Support for the navigation lidar at the front of an outdoor robot's mast. The datum is the lidar's axis and the top of the sheet-metal stand below.

- Stand: a 100 mm hole for cables, and four M5 screws from below on a 130 mm circle, at 45°.
- Lidar: 109 mm across, 0.9 kg. Its foot is 36 mm above the stand. It has a central M6 thread and two 4 mm pin holes 88 mm apart, and its lead comes out 36 mm behind the axis. Its lowest beams pass 18 mm above its foot.
- A range sensor, 74 x 16 mm and 8 mm thick, looks forward from 28 mm above the stand. It has three M3 screws 33 mm apart, and its lead is 17 mm off centre and 4 mm low.
- The mast's front wall, 134 mm wide, stands 68 mm behind the axis. Rain must not get between them.
- The robot's shell is lowered over the mast and this support, and its rubber seal presses on the sides of both.
- The lidar must come back to the same heading after a repair.
- 120 a year.

The lidar needs a true seat with pins, and the sensor a pocket from the side. For 120 a year I mill the base from 6061 in three set-ups and spend nothing on a casting pattern.

The lidar stands on a 7 mm floor, held by one M6 from below. Two pressed 4 mm pins give it its heading back. A collar rises 15 mm round its foot, still under the beams, with a groove for an O-ring that keeps rain out. Below the floor a 110 mm bore leaves room for the screw and the leads.

The front is round, 155 mm across. The sensor's slot is cut back to 60 mm from the axis. At its ends the slot is just over 8 mm deep, so the sensor stays within the round outline. Behind the slot only 5 mm of wall is left before the bore. The lead's hole and the middle M3, drilled 6.5 mm deep, both open into it, so the sensor is bonded in all round to keep rain out.

At the rear the base narrows to the mast's 134 mm and stops 2 mm short of it, a gap for squeezed foam. Four M5 threads, 11 mm deep, take the stand's screws.

CAD program (FreeCAD, mm):

```python
"""Lidar base. x and y run from the lidar's axis, with the front toward -y; z runs from the ground, and the stand's top is at 396.

LIDAR_Y and MAST_Y are measured from the robot's own origin.
"""

import math
import FreeCAD as App
import Part
from FreeCAD import Vector

LIDAR_Y = -200
PITCH = {3: 0.5, 4: 0.7, 5: 0.8, 6: 1, 8: 1.25}
CORE = {3: 2.5, 4: 3.3, 5: 4.2, 6: 5, 8: 6.8}
CLEAR = {3: 3.4, 4: 4.5, 5: 5.5, 6: 6.6, 8: 9}
PRESS = 0.02  # comes off the hole of a dowel pin, and goes on the hole that slips over it
STAND_TOP = 396
MAST_W = 134
MAST_Y = (-132, 255)
LIDAR_D = 109
LIDAR_Z = 432
LIDAR_PIN = 44
LIDAR_BASE_D, LIDAR_BASE_TOP, LIDAR_BASE_CHAMFER, LIDAR_BASE_ROOM = 155, 447, 1.5, 110
PAD_GAP = 2
LIDAR_GROOVE = (LIDAR_D + 3, 439, 441.8)  # O-ring 108.5 x 2 round the lidar's foot
LIDAR_BASE_PCD, LIDAR_WAY = 130, (0, 36)
SLOT = (74, 16)
SLOT_Z = 424
SLOT_BACK = -60
RANGE_EYES = (-17, 17)
RANGE_SCREWS = (-33, 0, 33)
Y = Vector(0, 1, 0)
Z = Vector(0, 0, 1)


def ring(pcd, count, start=0, centre=(0, 0)):
    turns = [math.radians(start + k * 360 / count) for k in range(count)]
    return [(centre[0] + pcd / 2 * math.cos(a), centre[1] + pcd / 2 * math.sin(a)) for a in turns]


def at_z(z, points):
    return [(x, y, z) for x, y in points]


def holes(points, out, d, depth):
    """Cylinders that go down from a face that looks toward out."""
    return [Part.makeCylinder(d / 2, depth, Vector(*p), -out) for p in points]


def tapped(points, out, size, depth):
    """Threads, drilled two pitches deeper; the sensor's middle one breaks into the bore."""
    return holes(points, out, size, depth) + holes(points, out, CORE[size], depth + 2 * PITCH[size])


def lead_in(points, out, d, size):
    return [Part.makeCone(d / 2, d / 2 + size, size, Vector(*p) - out * size, out) for p in points]


def pad(width, height, radius, centre, y, depth):
    """A block with round corners that goes from y toward -y."""
    corner = Vector(centre[0] - width / 2, y - depth, centre[1] - height / 2)
    block = Part.makeBox(width, depth, height, corner)
    return block.makeFillet(radius, [e for e in block.Edges if e.BoundBox.YLength > depth / 2])


LIDAR_BASE_SCREWS, LIDAR_PINS = ring(LIDAR_BASE_PCD, 4, 45), ring(2 * LIDAR_PIN, 2)


def lidar_base_plan(end, z=0):
    """Round in front, and as wide as the mast from there back to the robot's y = end."""
    r, w, back, fillet = LIDAR_BASE_D / 2, MAST_W / 2, end - LIDAR_Y, 15
    # centre of the fillet between the round front and the straight side
    cx = w + fillet
    cy = math.sqrt((r + fillet) ** 2 - cx ** 2)
    tx, ty = cx * r / (r + fillet), cy * r / (r + fillet)
    a = math.pi + math.atan2(cy, cx) / 2
    mx, my = cx + fillet * math.cos(a), cy + fillet * math.sin(a)
    edges = [
        Part.Arc(Vector(-tx, ty, z), Vector(0, -r, z), Vector(tx, ty, z)).toShape(),
        Part.Arc(Vector(tx, ty, z), Vector(mx, my, z), Vector(w, cy, z)).toShape(),
        Part.LineSegment(Vector(w, cy, z), Vector(w, back, z)).toShape(),
        Part.LineSegment(Vector(w, back, z), Vector(-w, back, z)).toShape(),
        Part.LineSegment(Vector(-w, back, z), Vector(-w, cy, z)).toShape(),
        Part.Arc(Vector(-w, cy, z), Vector(-mx, my, z), Vector(-tx, ty, z)).toShape(),
    ]
    return Part.Face(Part.Wire(edges))


def rod(d, start, end):
    return Part.makeCylinder(d / 2, abs(end - start), Vector(0, 0, min(start, end)))


base = lidar_base_plan(MAST_Y[0] - PAD_GAP, STAND_TOP).extrude(Z * (LIDAR_BASE_TOP - STAND_TOP))
base = base.makeChamfer(LIDAR_BASE_CHAMFER, [e for e in base.Edges if e.CenterOfMass.z > LIDAR_BASE_TOP - 0.01])

cuts = holes([(0, 0, STAND_TOP)], -Z, LIDAR_BASE_ROOM, LIDAR_Z - 7 - STAND_TOP)
cuts += holes([(0, 0, LIDAR_BASE_TOP)], Z, LIDAR_D + 0.4, LIDAR_BASE_TOP - LIDAR_Z)
cuts += lead_in([(0, 0, LIDAR_BASE_TOP)], Z, LIDAR_D + 0.4, 0.5)
cuts.append(rod(*LIDAR_GROOVE))
cuts.append(pad(*SLOT, 5, (0, SLOT_Z), SLOT_BACK, 20))
cuts += holes([(RANGE_EYES[1], SLOT_BACK, SLOT_Z - 4)], -Y, 6, 12)
cuts += tapped([(x, SLOT_BACK, SLOT_Z) for x in RANGE_SCREWS], -Y, 3, 5.5)
cuts += tapped(at_z(STAND_TOP, LIDAR_BASE_SCREWS), -Z, 5, 11)
cuts += holes(at_z(LIDAR_Z, LIDAR_PINS), Z, 4 - PRESS, 7)
cuts += holes([(0, 0, LIDAR_Z)], Z, CLEAR[6], 7)
cuts += holes([(*LIDAR_WAY, LIDAR_Z)], Z, 12, 7)
for tool in cuts:
    base = base.cut(tool)

result = base.removeSplitter()
Part.show(result)
```
